- Side wall of a drone's battery cage. It shields the pack from knocks, lets air through and braces the cage fore and aft.
- Datum: middle of the lower edge.
- Corner posts, 10 mm wide, are centred 140 mm fore and aft of the middle. Each has M3 threads at heights of 28, 74 and 116 mm.
- Cage outside: 290 mm long and 124.5 mm high between floor and roof.
- Load: up to 390 N along the wall when the battery is thrown back at 10 g. It enters at the rear post and leaves through the floor and front post.
- Mass counts, since the part flies.
- Spray, sun and bare hands.
- 240 a year.

A flat sheet is very stiff in its own plane, which is the way this load runs. So 1 mm of 6061 is enough. Shared by three screws, 390 N presses on each hole with 130 / (3 × 1) = 43 MPa.

Slanted slots, 35 × 9.5 mm at 32°, save mass and let air reach the pack. The strips between them are about 5.5 mm wide at their narrowest and run diagonally, so the wall still braces the cage. The slots stay inside a window of 256 × 99 mm. That leaves a solid border 17 mm wide at the posts, where the screws bear, and at least 11 mm along the top and bottom. Slivers at the window's edge are left uncut.

Laser cutting makes the outline, slots and six 3.4 mm holes in one pass, with no tool to pay for. The sheet is too limp to tumble, so its edges get a light chamfer from both faces before anodising.

The part in build123d (millimetres):

```python
"""Cage side."""

from build123d import *

POST = 10
SIDE_T = 1
CAGE_X = 96
CAGE_Y = 145
CAGE_H = 124.5
CAGE_POST = (CAGE_X - POST / 2, CAGE_Y - POST / 2)
SIDE_SCREWS = (28, 74, 116)
SLOT_L, SLOT_W, SLOT_ANGLE, SLOT_STEP, SLOT_ROW = 35, 9.5, -32, (25.4, 1.8), (8.9, -24)
BOTH = (1, -1)


def pierce(points, d):
    with Locations(*points):
        Circle(d / 2, mode=Mode.SUBTRACT)


def slot_field(width, height, centre):
    """Slanted slots, cut off by a window."""
    spots = [(-4 + i * SLOT_STEP[0] + j * SLOT_ROW[0], 1 + i * SLOT_STEP[1] + j * SLOT_ROW[1]) for i in range(-10, 11) for j in range(-8, 9)]
    with BuildSketch() as field:
        with Locations(*[p for p in spots if abs(p[0]) < width / 2 + 9 and abs(p[1]) < height / 2 + 5]):
            SlotOverall(SLOT_L, SLOT_W, rotation=SLOT_ANGLE)
        Rectangle(width, height, mode=Mode.INTERSECT)
    return [Pos(centre) * f for f in field.faces() if f.area > 35]


with BuildPart() as side:
    with BuildSketch():
        Rectangle(2 * CAGE_Y, CAGE_H, align=(Align.CENTER, Align.MIN))
        add(slot_field(256, 99, (0, 64)), mode=Mode.SUBTRACT)
        pierce([(s * CAGE_POST[1], z) for z in SIDE_SCREWS for s in BOTH], 3.4)
    extrude(amount=SIDE_T)

result = side.part
```
